A pool robot's black ASA lid has a protruding front lip. This piece marks the lip with colour, and is also what the open lid rests on.

Datum: x from the centre plane, y rearward from the front axle, z up from the floor, in mm.

- Lid surface at the lip, as (x, y, z): (0, −18, 176), (±40, −10, 177), (±72, 14, 181); 10 higher it lies within 1 mm of the same line.
- The lid's wall is 2.5 thick. It has six holes, 2.0 across and 3.6 deep, at x ±11, ±33 and ±55. They run aslant through the wall, and the upper edge of each hole's end just breaks through to the inside. All run rearward and 26° downward. Their mouths lie in a plane through y −19, z 179.4 that rises rearward by 12°.
- The lid turns 84° about an axis at y −6, z 138.5. It then rests on a level land on the body at z 127.7.
- Sun and chlorinated water; it must not come off when the lid is dropped open.
- 20,000 a year.

The strip has to stay on a lid that falls open on it, so I make it of the lid's own ASA, which can be welded to it and bears the sun. It is injection moulded.

It is a skin 1.2 mm thick that follows the lip, 146 mm across its ends and 7 mm high. Its edges rise rearward by 12°, with the lip.

Six pegs of 2.06 mm enter the 2.0 mm holes with a light press, which holds the strip in place for ultrasonic welding. They are 3.2 mm long, so they don't bottom in 3.6 mm. All six are parallel to the holes, so the strip also leaves its mould along them.

The front is cut by a plane 10.8 mm from the hinge axis, turned back by 84°. When the lid is open, this flat lies on the land instead of a curved crest touching at one point. The upper edge has three notches, 1 mm deep.

The model, in FreeCAD:

```python
"""Lid strip."""

import math

import FreeCAD as App
import Part
from FreeCAD import Vector


def polar(r, angle, about=(0, 0)):
    return about[0] + r * math.cos(math.radians(angle)), about[1] + r * math.sin(math.radians(angle))


def both(half):
    """Points on the left, and their mirror images on the right."""
    return [*half, *((-x, *rest) for x, *rest in reversed(half) if x)]


FAR = 700
HINGE = (-6, 138.5)
HANDLE_LAND = 127.7
HOOD = [
    [(0, -3, 136), (49, -7, 136), (94, -9, 136), (116, 3, 136), (122, 44, 136), (128, 82, 136), (130, 111, 136), (115, 178, 136), (94, 242, 136), (53, 277, 136), (0, 285, 136)],
    [(0, 1, 149), (46, 1, 149), (87, 2, 149), (104, 12, 148), (114, 47, 148), (122, 83, 149), (123, 113, 150), (109, 177, 156), (88, 232, 157), (48, 265, 154), (0, 273, 151)],
    [(0, 3, 159), (42, 8, 158), (77, 18, 158), (94, 33, 159), (106, 56, 162), (113, 89, 166), (112, 125, 173), (99, 178, 179), (78, 222, 178), (44, 253, 174), (0, 263, 171)],
    [(0, -5, 168), (40, 3, 169), (72, 22, 172), (91, 43, 175), (102, 67, 180), (105, 99, 185), (102, 139, 192), (89, 180, 198), (72, 217, 198), (42, 249, 196), (0, 261, 195)],
    [(0, -18, 176), (40, -10, 177), (72, 14, 181), (90, 43, 188), (97, 74, 196), (97, 110, 203), (93, 150, 207), (83, 182, 211), (68, 218, 213), (40, 250, 214), (0, 262, 214)],
    [(0, -19, 186), (40, -11, 187), (71, 13, 191), (86, 44, 199), (91, 80, 209), (90, 119, 216), (85, 159, 220), (77, 185, 222), (64, 217, 222), (38, 248, 222), (0, 260, 222)],
    [(0, -4, 202), (36, 2, 202), (64, 22, 205), (77, 52, 211), (81, 87, 220), (81, 126, 225), (77, 164, 227), (70, 185, 227), (57, 213, 227), (34, 240, 226), (0, 251, 226)],
    [(0, 35, 221), (28, 39, 221), (49, 53, 222), (59, 75, 225), (63, 103, 229), (64, 134, 231), (62, 164, 231), (57, 181, 230), (47, 201, 229), (27, 219, 228), (0, 226, 228)],
    [(0, 97, 233), (18, 99, 233), (31, 107, 233), (39, 119, 233), (43, 133, 233), (45, 149, 233), (45, 165, 232), (42, 175, 232), (34, 185, 231), (19, 193, 231), (0, 196, 231)],
    [(0, 160, 233), (9, 160, 233), (16, 160, 233), (22, 161, 233), (26, 162, 233), (28, 164, 233), (28, 166, 233), (26, 168, 233), (21, 169, 233), (11, 170, 233), (0, 170, 233)],
]
LID_PULL = 26  # the lid leaves its mould forward and up
STRIP_NOTCHES, STRIP_NOTCH = (-27, 0, 27), (5, 1)
STRIP_HALF, STRIP_H, STRIP_T, STRIP_AT, STRIP_RISE, STRIP_PEGS = 73, 7, 1.2, (-19, 174), 12, (-55, -33, -11, 11, 33, 55)
LID_OPEN = 84


def through(points, knots, count, closed=False):
    """So many points at even steps on the spline that passes the given ones at their knots."""
    laps = (-1, 0, 1) if closed else (0,)  # a closed row runs three times round, so that the middle lap is even at its seam
    steps = [float(lap * knots[-1] + knot) for lap in laps for knot in knots[:len(points)]]
    curve = Part.BSplineCurve()
    curve.interpolate(Points=points * len(laps), Parameters=steps)
    return [curve.value(knots[-1] * k / (count - 1)) for k in range(count)]


def knots_of(rows, closed=False):
    """One spacing for all rows, from their mean steps."""
    knots = [0.0]
    for k in range(len(rows[0]) - (not closed)):
        knots.append(knots[-1] + sum((row[(k + 1) % len(row)] - row[k]).Length ** 0.5 for row in rows))
    return knots


def sculpt(rows, inset, count):
    """A solid whose skin flows through closed rows of points, moved in by inset. The end rows lie level."""
    rows = [[Vector(*p) for p in row] for row in rows]
    up, along = knots_of(list(zip(*rows))), knots_of(rows, True)
    rows = zip(*(through(list(column), up, count[0]) for column in zip(*rows)))
    grid = [through(list(row), along, count[1], True) for row in rows]
    last, end, skin = count[0] - 1, count[1] - 1, []
    for i, row in enumerate(grid):
        skin.append([])
        for k, p in enumerate(row):
            way = row[1] - row[-2] if k in (0, end) else row[k + 1] - row[k - 1]
            inward = (grid[min(i + 1, last)][k] - grid[max(i - 1, 0)][k]).cross(way)
            inward.normalize()
            skin[i].append(p + inward * inset)
    for i in (0, last):
        level = sum(p.z for p in skin[i]) / count[1]
        skin[i] = [Vector(p.x, p.y, level) for p in skin[i]]
    surface = Part.BSplineSurface()
    surface.approximate(Points=skin, DegMin=3, DegMax=3, Continuity=2, Tolerance=0.05, ParamType="ChordLength")
    sheet = surface.toShape()
    sheet.reverse()  # its normal points inward
    rims = sorted(sheet.Edges, key=lambda e: e.CenterOfMass.z)
    faces = [sheet]
    for rim, outward in ((rims[0], -1), (rims[-1], 1)):
        face = Part.Face(Part.Wire([rim]))
        if face.normalAt(0, 0).z * outward < 0:
            face.reverse()
        faces.append(face)
    return Part.Solid(Part.Shell(faces))


def box(x0, x1, y0, y1, z0, z1):
    return Part.makeBox(x1 - x0, y1 - y0, z1 - z0, Vector(x0, y0, z0))


def beyond(plane):
    """All that lies on the normal's side of a plane."""
    return box(-FAR, FAR, -FAR, FAR, 0, FAR).transformed(plane.toMatrix())


def tilted(at, angle):
    """A plane whose normal rises rearward by the angle, at (y, z) in the middle of the robot."""
    return App.Placement(Vector(0, *at), App.Rotation(Vector(1, 0, 0), angle - 90))


def hood(inset=0.0):
    return sculpt([both(ring) for ring in HOOD], inset, (37, 61))


def strip_band():
    """Where the strip lies on the lid's lip, seen from the front and a little below."""
    return box(-STRIP_HALF, STRIP_HALF, -20, 60, 0, STRIP_H).transformed(tilted(STRIP_AT, 90 + STRIP_RISE).toMatrix())


def strip_pegs(lid):
    """Where the strip's pegs enter the lid."""
    lip = tilted(STRIP_AT, 90 + STRIP_RISE)
    points = []
    for x in STRIP_PEGS:
        line = Part.makeLine(lip.multVec(Vector(x, -20, STRIP_H - 1.7)), lip.multVec(Vector(x, 60, STRIP_H - 1.7)))
        points.append(min((v.Point for v in lid.common(line).Vertexes), key=lambda p: p.y))
    return points


def round_hinge(r, angle):
    """A plane that faces away from the lid's hinge, r from it."""
    return tilted(polar(r, angle, HINGE), angle)


lid = hood()
strip = hood(-STRIP_T).common(strip_band())
strip = strip.cut(lid)
strip = strip.cut(beyond(round_hinge(HINGE[1] - HANDLE_LAND, -90 - LID_OPEN)))  # lies flat on the handle when the lid is open

lip = tilted(STRIP_AT, 90 + STRIP_RISE)
notch_z = STRIP_H + STRIP_NOTCH[0] / 2 - STRIP_NOTCH[1]
for x in STRIP_NOTCHES:
    notch = Part.makeCylinder(STRIP_NOTCH[0] / 2, 60, Vector(x, -20, notch_z), Vector(0, 1, 0))
    strip = strip.cut(notch.transformed(lip.toMatrix()))

pull = Vector(0, *polar(1, -LID_PULL))
strip = strip.fuse([Part.makeCylinder(2.06 / 2, 3.2 + 0.7, p - pull * 0.7, pull) for p in strip_pegs(lid)])

result = strip
Part.show(result)
```
